One bar moves all twelve pistons of a hand pipette 12 mm down and back. A millimetre of piston travel is 1 µL, and each channel may err by 0.24 µL in all. Heights are from the plane on which the piston clips lie.

- Pistons: one row, 9 mm pitch; shanks 1.13 mm, heads 2.2 mm across and 0.8 mm high, standing 0.25 mm above the plane to load the clips.
- Clips: three, fixed by 1.6 × 6 mm screws 6 mm behind the row, at ±9, ±27 and ±45 mm.
- Guide shafts: 2.98 mm, in the row at ±18 mm. On one runs a knurled bush that the bar carries, 4.6 mm across and 26 mm long, lower end at −11 mm.
- Pushrod: central, M4.5 × 0.75, thread 9 mm long, shoulder 6.2 mm.
- Seal drag: up to 6.2 N in all, estimated; 35 N if the pistons jam.
- Room: 7 mm before and 8.8 mm behind the row, 11.7 mm below the plane.
- Autoclaved at 121 °C; 5,000 a year.

Pushed at its centre and held back by twelve seals, the bar bends, and every 0.1 mm at its ends is 0.1 µL. A plain 2.4 mm plate would give 3.1 × 50³ / (8 × 3,200 × 14) = 1.1 mm. Two ribs bring the height to 11 mm and the second moment of area to about 600 mm⁴, so the ends lag by only 0.03 mm.

I mould it in PEI, which stays stiff at 121 °C; an unscrewing core forms the pushrod's thread.

A boss grips the bush over the bar's full 11 mm, and its bore is 0.1 mm tight at mid-height. The other shaft runs in a slot 3.2 mm wide and 4 mm long. It stops the bar turning, yet allows 0.5 mm of error in the shafts' spacing either way.

Piston holes are 1.4 mm, so the pistons can find their own line. Recesses 0.55 mm deep leave the heads 0.25 mm proud for the clips. The six screw bosses stand in the rear rib, which supports them.

The model, in build123d:

```python
"""Pushbar. Z = 0 is the plane of the clips; -Y, the edge named front below, is the rear in the pipette."""

from math import radians, tan
from build123d import *

DRAFT = 0.6
PLAY = 0.2  # running fits of mouldings
KNURL = 0.1  # how tight a knurled shank sits in plastic; the crests that stand out beyond that are left off
SCREW_PILOT = 1.3
SHORT_SCREW = 6
CHANNELS, PITCH = 12, 9
CHANNEL_X = [(i - (CHANNELS - 1) / 2) * PITCH for i in range(CHANNELS)]
PISTON_D = 1.13
PISTON_HEAD = 2.2
PISTON_HEAD_T = 0.8
SHAFT_D = 2.98
SHAFT_X = 18
BUSH_D = 4.6
PUSHBAR_T = 2.4
PUSHBAR_H = 11
PUSHROD_D = 4.5
PUSHROD_THREAD = 9
CLIP_X = (-4 * PITCH, 0, 4 * PITCH)
CLIP_Y = -6
CLIP_PRESS = 0.25
PUSHBAR_Z = 94
PISTON_Z = PUSHBAR_Z + CLIP_PRESS - PISTON_HEAD_T


def turned(*points):
    """A round solid from its half section, as (diameter, height)."""
    with BuildPart() as solid:
        with BuildSketch(Plane.XZ):
            Polygon(*[(d / 2, z) for d, z in points], align=None)
        revolve(axis=Axis.Z)
    return solid.part


def peg(d, z0, z1, taper=0):
    """A round of diameter d at z0, which narrows toward z1 by its taper."""
    return turned((0, z0), (d, z0), (d - 2 * abs(z1 - z0) * tan(radians(taper)), z1), (0, z1))


def prism(outline, z0, z1, taper=DRAFT):
    """The outline at z0, which narrows toward z1 by its taper."""
    with BuildPart() as solid:
        extrude(outline.face().moved(Pos(0, 0, z0)), z1 - z0, dir=(0, 0, 1))
        if taper:
            draft(solid.faces().sort_by(Axis.Z)[1:-1], Plane((0, 0, z0), z_dir=(0, 0, z1 - z0)), taper)
    return solid.part


def plate(x0, x1, y0, y1, left=0, right=0):
    """A rectangle with a radius at its left corners and another at its right ones."""
    with BuildSketch() as sketch:
        Polygon((x0, y0), (x1, y0), (x1, y1), (x0, y1), align=None)
        for end, radius in ((0, left), (-1, right)):
            if radius:
                fillet(sketch.vertices().group_by(Axis.X)[end], radius)
    return sketch.sketch


end, front, back = CHANNEL_X[-1] + 3, CLIP_Y - 2.2, 4
with BuildPart() as bar:
    add(prism(plate(-end, end, front, back, 2, 2), 0, -PUSHBAR_T))
    add(prism(plate(2 - end, end - 2, back - 2.2, back - 0.4), 0, -PUSHBAR_H))
    add(prism(plate(3 - end, end - 3, CLIP_Y - 0.8, CLIP_Y + 0.8), 0, -PUSHBAR_H))
    with Locations((-SHAFT_X, 0)):  # one long bush keeps the bar level
        add(peg(BUSH_D + 2.6, 0, -PUSHBAR_H, DRAFT))
        add(turned((0, 0), (BUSH_D, 0), (BUSH_D - KNURL, -PUSHBAR_H / 2), (BUSH_D, -PUSHBAR_H), (0, -PUSHBAR_H)), mode=Mode.SUBTRACT)
    with BuildSketch(Pos(SHAFT_X, 0)):  # the other shaft only keeps it from turning
        SlotOverall(SHAFT_D + 1, SHAFT_D + PLAY)
    extrude(amount=-PUSHBAR_T, mode=Mode.SUBTRACT)
    add(peg(PUSHROD_D + 2.8, 0, -PUSHROD_THREAD - 1, DRAFT))
    CounterSinkHole(PUSHROD_D / 2, PUSHROD_D / 2 + 0.35, counter_sink_angle=90)
    with Locations(*[(x, CLIP_Y) for x in CLIP_X]), GridLocations(2 * PITCH, 0, 2, 1):
        add(peg(4, 0, -SHORT_SCREW - 2, DRAFT))
        add(peg(SCREW_PILOT + 0.08, 0, -SHORT_SCREW - 0.6, DRAFT), mode=Mode.SUBTRACT)
    with Locations(*[(x, 0) for x in CHANNEL_X]):  # the pistons float sideways
        add(peg(PISTON_D + 0.27, 0, -PUSHBAR_T), mode=Mode.SUBTRACT)
        add(peg(PISTON_HEAD + 0.4, 0, PISTON_Z - PUSHBAR_Z), mode=Mode.SUBTRACT)

result = bar.part
```
